- Supports a long worm shaft at mid-length inside an oil sump, so that it can't sag away from the two wheels above it.
- The shaft axis is 155.8 mm above the sump floor, on which the support stands.
- It carries a needle bearing ring, 100 mm outside and 30 mm wide.
- Load: up to 7 kN down and 4 kN sideways, in either sideways direction.
- The shaft arrives endways with all its bearings fitted, through 100 mm bores in the end walls. The three seats must be in line.
- A separate cap, fitted afterwards, keeps the ring in place. Two M10 screws hold it, 61 mm either side of the axis, entering 16 mm.
- Room: 184 mm between the side walls. Oil must pass freely from one end of the sump to the other.
- One per gearbox, 25 gearboxes a year.

The load always points into the lower half of the ring: 4 kN sideways with 7 kN down leans only 30° from vertical. An open half seat is therefore enough, and the cap above can be light.

The pedestal is a 30 mm S235 plate, as thick as the ring is wide, flame-cut with a rough seat and welded upright on the floor. The two loads add up to 8.1 kN, so the pressure in the seat is low, 8,100 / (100 × 30) = 2.7 MPa.

It is 144 mm wide. That leaves a 22 mm land on each side of the bore for an M10 thread, with 6 mm of metal either side of it, and a 20 mm passage for oil along each wall. The threads are 21 mm deep, so the screws clamp before they bottom.

The seat is finished after welding, in one pass with the end walls' bores. That puts all three in line, and the assembled shaft slides straight through.

The model, in OpenSCAD:

```openscad
// Pedestal. The mesh pushes the worm down into this half seat. Narrower than the sump, so that the oil passes on both sides.
// The origin is on the shaft axis, midway through the plate: Y points up, Z along the shaft, and the sump floor is at Y = -155.8.

$fn = 96;

INCH = 25.4;
SPLIT_Z = 13 * INCH;
CENTRES = 6 * INCH;
WORM_Z = SPLIT_Z - CENTRES;
PITCH = 1.5;  // M10
BASE_T = 22;
WORM_BORE = 100;
STEADY_W = 30;
PEDESTAL_W = 144;
CAP_SCREW_X = [-61, 61];
SCREW_M = 10;
SCREW_DEPTH = 21;
eps = 0.01;

// Tapped hole down from z = 0, with the tap drill's run-out below the thread
module tapped(d, depth) {
    translate([0, 0, -depth])
        cylinder(d = d, h = depth + eps);
    translate([0, 0, -depth - 3 * PITCH])
        cylinder(d = d - PITCH, h = depth + 3 * PITCH + eps);
}

module pedestal() {
    height = WORM_Z - BASE_T;
    difference() {
        translate([-PEDESTAL_W / 2, -height, -STEADY_W / 2])
            cube([PEDESTAL_W, height, STEADY_W]);
        // H7 seat of the RNA 4914 ring
        cylinder(d = WORM_BORE, h = STEADY_W + 2 * eps, center = true, $fn = 192);
        for (x = CAP_SCREW_X)
            translate([x, 0, 0])
                rotate([-90, 0, 0])
                    tapped(SCREW_M, SCREW_DEPTH);
    }
}

pedestal();
```
